Concrete leaves a mixing trough through a hole in its flat end wall, closed by a steel plate that swings across it. We need the seal between them, fixed to the wall.

Datum is the gate's pivot, with angles from the hole's middle. The hole is a sector from 150 to 303 mm radius, 40 degrees wide, with 20 mm corners. Shut, the gate covers 54 degrees out to 322 mm. Its leading edge is bevelled: on the wall's side it starts 2 mm further out and comes down to the gate's face over 7.5 mm. The gate's face runs between 4.0 and 4.8 mm from the wall and has to slide by hand, so it can't be squeezed onto the seal. A keeper stands at 324 mm radius. At least 150 cm² must stay open for the concrete.

Wet, abrasive, alkaline mix with 19 mm stone, hosed down daily. 300 a year.

A squeezed gasket would lock the gate, so this one seals by the mix's own pressure. It is a flat ring of chloroprene rubber, 4 mm thick, which just fills the gate's smallest gap.

The ring lies 18 mm wide on the wall, where it is glued, and stands 12 mm into the hole as a free lip. The mix pushes the lip against the gate. I estimate that it follows 1.8 mm under a full batch, more than the 0.8 mm of play. The lip then stands 5.8 mm from the wall, just under the gate's bevelled edge at 6 mm, which lays it down again as the gate shuts. With only a little water behind it, it may weep.

The lip takes area from the hole, and 173 cm² stays open. The outer edge reaches 321 mm radius, under the gate and clear of the keeper.

With one thickness and no moulded shape, the ring is cut straight from sheet and needs no tool.

The model, in CadQuery:

```python
"""Gate gasket."""

import math

import cadquery as cq

OUTLET_R = (150, 303)
OUTLET_SPAN = 40
OUTLET_CORNER = 20
GASKET_T, GASKET_LIP, GASKET_LAND = 4, 12, 18  # the lip stands into the outlet, and the mix presses it on the gate


def outlet(grow=0):
    """The outlet's outline, grown evenly on all sides, as a plate of the gasket's thickness."""
    inner, outer = OUTLET_R[0] - grow, OUTLET_R[1] + grow

    def corner(r, side):
        # the straight sides move out parallel to themselves
        angle = side * (math.radians(OUTLET_SPAN / 2) + math.asin(grow / r))
        return r * math.cos(angle), r * math.sin(angle)

    return (
        cq.Workplane("XY")
        .moveTo(*corner(inner, -1))
        .lineTo(*corner(outer, -1))
        .threePointArc((outer, 0), corner(outer, 1))
        .lineTo(*corner(inner, 1))
        .threePointArc((inner, 0), corner(inner, -1))
        .close()
        .extrude(GASKET_T)
        .edges("|Z")
        .fillet(OUTLET_CORNER + grow)
    )


gasket = outlet(GASKET_LAND).cut(outlet(-GASKET_LIP))

result = gasket
```
